The front seat cushion of an electric cart tips forward through 60° and lifts off, so that the batteries below can be reached. Two pieces under its front edge, 30,000 a year, each carry a level M6 pin on which it tips.

From the pin's axis, the underside of the cushion's 18 mm plywood lies 6.35 mm higher, and the plywood's front edge 13 mm further back. The pin reaches outboard into an open hook, with one finger before the pin and one behind it. The nearest finger is 22.5 mm from the middle of the piece, the other 40.5 mm; the pin's nut, an ISO 7040 lock nut up to 8 mm thick, must fit between the piece and the nearest. Rubber feet carry the riders, but when the cart brakes each piece is pulled or pushed with up to 400 N along the cushion. Rain gets in.

This is half a hinge, and flat bar with a rolled eye makes it in one piece. With 3 mm mild steel, an eye of 6.7 inside puts its centre exactly 6.35 under the plywood when the strap lies flat against it, and an M6 bolt turns in it freely.

The strap is 27 wide, so 9 mm remain for the nut before the hook begins, 1 more than the thickest ISO 7040 nut takes. Common 30 bar would leave 7.5, up to 0.5 too little, so the steel is slit to width. The eye isn't welded shut, and the pull tries to unroll it. The further finger holds the pin 40.5 mm from the strap's middle, so the pin levers in the eye and loads its outboard end with 400 N × 54 / 27 = 800 N. If only half the width carries that, 800 N × 4.85 mm on a section of 20.25 mm³ makes 192 MPa. Mild steel yields at 235, so the 280° wrap is enough.

The strap reaches 90 mm back from the pin. Its two 5.5 holes, at 50 and 76, put the wood screws well behind the plywood's front edge, where they won't split it. The bar is rolled first and drilled afterwards, tumbled to take off the burrs, and zinc plated against the rain.

The part in CadQuery (millimetres):

```python
"""Seat strap. Half a hinge, its eye rolled round a 6 bolt.

Drawn upside down: the plywood lies against the face at z = -1.5, and the pin's axis runs along y at x = 0, z = 4.85.
"""

import math
import cadquery as cq

PASS = 5.5
SEAT_LIFT = 12.7
STRAP_W = 27  # leaves 9 for the pin's lock nut, before the hook
STRAP_T = 3
STRAP_L = 90
STRAP_HOLES = (50, 76)

STRAP_EYE = SEAT_LIFT / 2 - STRAP_T / 2
EYE_WRAP = 280


def eye_point(r, angle):
    """A point (x, z) at radius r round the pin, angle degrees on from the strip's end."""
    a = math.radians(angle)
    return r * math.sin(a), STRAP_EYE - r * math.cos(a)


inner = STRAP_EYE - STRAP_T / 2
outer = STRAP_EYE + STRAP_T / 2

# A straight strip with an eye rolled up at its end
strap = (
    cq.Workplane("XZ")
    .moveTo(-STRAP_L, -STRAP_T / 2)
    .lineTo(0, -STRAP_T / 2)
    .threePointArc(eye_point(outer, EYE_WRAP / 2), eye_point(outer, EYE_WRAP))
    .lineTo(*eye_point(inner, EYE_WRAP))
    .threePointArc(eye_point(inner, EYE_WRAP / 2), (0, STRAP_T / 2))
    .lineTo(-STRAP_L, STRAP_T / 2)
    .close()
    .extrude(STRAP_W / 2, both=True)
)

holes = (
    cq.Workplane("XY", origin=(0, 0, -STRAP_T))
    .pushPoints([(-d, 0) for d in STRAP_HOLES])
    .circle(PASS / 2)
    .extrude(2 * STRAP_T)
)

result = strap.cut(holes)
```
